This wheel turns about the axis of a fixed dome, and its driving pinion stands beside the dome. Datum: the top of the dome's boss, z 0, on the wheel's axis; mm.

- Dome: Ø7.8 up to z −2, then a boss of Ø3.8 up to z 0.
- Carrier: a steel pinion standing on the boss, with a toothed stub of Ø5.1 (12 teeth, module 0.4, shift +0.35, root Ø4.08) from z 0 to a shoulder at z 2. Keep its lowest 0.1 free.
- Driver, 9.0 away: 14 teeth, module 0.3, 20°, shift +0.3, z −3.8 to −2.1. Ratio 46 : 14; the wheel's share of backlash is 0.05 before coating.
- Also 9.0 away: a wheel of Ø14.2 below z −3.8, a pinion of Ø6.24 from z −1.7 to 2.5, and a wheel of Ø13.7 above z 2.5.

It delivers 99 mN m at stall, at up to 2,300 rpm, greased. 20,000 a year.

The teeth must lie beside the dome while the carrier sits on top of it, so the wheel becomes a bell: a toothed rim below, a wall round the dome and a web above.

The rim lies between the wheel at z −3.8 and the pinion at z −1.7. With 0.5 mm free on both sides, 1.1 mm is left for the teeth. They carry 99 / 6.9 = 14.3 N, about 145 MPa, which suits 7075-T6. Hard anodising protects them from wear.

The bore of Ø8.4 mm clears the dome by 0.3 mm a side. A 1.0 mm wall makes the bell Ø10.4 mm, still 0.68 mm from the neighbouring pinion.

The web is 1.9 mm thick and fills the stub's length above the free 0.1 mm. Its hole is broached to the stub's tooth form, 0.04 mm tight over the tips, so the teeth carry the torque. The piece is turned and bored from one side, then broached and hobbed.

CAD program (FreeCAD, mm):

```python
"""Second wheel, drawn from its rim's lower face up: z 0 here is z -3.3 in the brief.

The constants that end in _z count from another zero, 28.0 below the brief's datum.
"""

import math
import FreeCAD as App
import Part
from FreeCAD import Vector

mesh_2 = (0.3, 14, 46, 0.3, 0.07)  # driver to this wheel: module, teeth of each, the driver's shift, backlash
mesh_3 = (0.4, 12, 33, 0.35, 0.05)  # carrier to the wheel that it drives, in the same order
pressure_angle, pinion_thinning = 20, 0.02  # the pinion's share of the backlash
bush_h = 1.3
deck_bush_z = 22.0
press_grip = 0.02
thrust = 0.1  # a pinion stands proud of its wheel and takes the end load
gear_gap = 0.5
output_gap = 0.4
wheel_1_t = 0.8
wheel_2_t, pinion_2_z, stub_2_d, hole_2_d = 1.1, 28.0, 5.1, 4.4
bell_d, bell_bore = 10.4, 8.4  # this wheel is a bell over the dome
output_t = 3.8
gear_1_z = deck_bush_z + bush_h
wheel_2_z = gear_1_z + thrust + wheel_1_t + gear_gap
output_z = wheel_2_z + wheel_2_t + gear_gap
wheel_3_z = output_z + output_t + output_gap
bell_h = wheel_3_z - gear_gap - wheel_2_z
bell_web = wheel_2_z + bell_h - pinion_2_z - thrust


def polar(radius, angle):
    return Vector(radius * math.cos(angle), radius * math.sin(angle), 0)


def pinion_of(mesh):
    return mesh[0], mesh[1], mesh[3], pinion_thinning


def wheel_of(mesh):
    return mesh[0], mesh[2], -mesh[3], round(mesh[4] - pinion_thinning, 3)


def tip_d(gear):
    module, teeth, shift, _ = gear
    return module * (teeth + 2 + 2 * shift)


def toothed(gear, outer_d=None, root_d=None):
    """The outline of an involute gear, with a gap on +X."""
    module, teeth, shift, thinning = gear
    alpha = math.radians(pressure_angle)
    base = module * teeth / 2 * math.cos(alpha)
    tip = (outer_d or tip_d(gear)) / 2
    root = (root_d or module * (teeth - 2.5 + 2 * shift)) / 2
    foot = base if base > root + 0.02 else root
    pitch = 2 * math.pi / teeth

    def half(radius):
        roll = math.acos(min(base / radius, 1))
        thickness = math.pi / 2 + 2 * shift * math.tan(alpha) - thinning / module
        return thickness / teeth + math.tan(alpha) - alpha - math.tan(roll) + roll

    edges = []
    for k in range(teeth):
        middle = (k + 0.5) * pitch
        rise = [polar(r, middle - half(r)) for r in (foot, (foot + tip) / 2, tip)]
        fall = [polar(r, middle + half(r)) for r in (tip, (foot + tip) / 2, foot)]
        root_start = polar(root, middle + half(foot))
        root_end = polar(root, middle + pitch - half(foot))
        if foot > root:
            edges.append(Part.LineSegment(polar(root, middle - half(foot)), rise[0]).toShape())
        edges.append(Part.Arc(*rise).toShape())
        edges.append(Part.Arc(rise[-1], polar(tip, middle), fall[0]).toShape())
        edges.append(Part.Arc(*fall).toShape())
        if foot > root:
            edges.append(Part.LineSegment(fall[-1], root_start).toShape())
        edges.append(Part.Arc(root_start, polar(root, middle + pitch / 2), root_end).toShape())
    return Part.Face(Part.Wire(edges))


def toothed_hole(mesh, stub_d, hole_d):
    return toothed(pinion_of(mesh), stub_d - 2 * press_grip, hole_d)


wheel = toothed(wheel_of(mesh_2)).extrude(Vector(0, 0, wheel_2_t))
wheel = wheel.fuse(Part.makeCylinder(bell_d / 2, bell_h)).removeSplitter()
wheel = wheel.cut(Part.makeCylinder(bell_bore / 2, bell_h - bell_web))
wheel = wheel.cut(toothed_hole(mesh_3, stub_2_d, hole_2_d).extrude(Vector(0, 0, bell_h)))

result = wheel.removeSplitter()
Part.show(result)
```
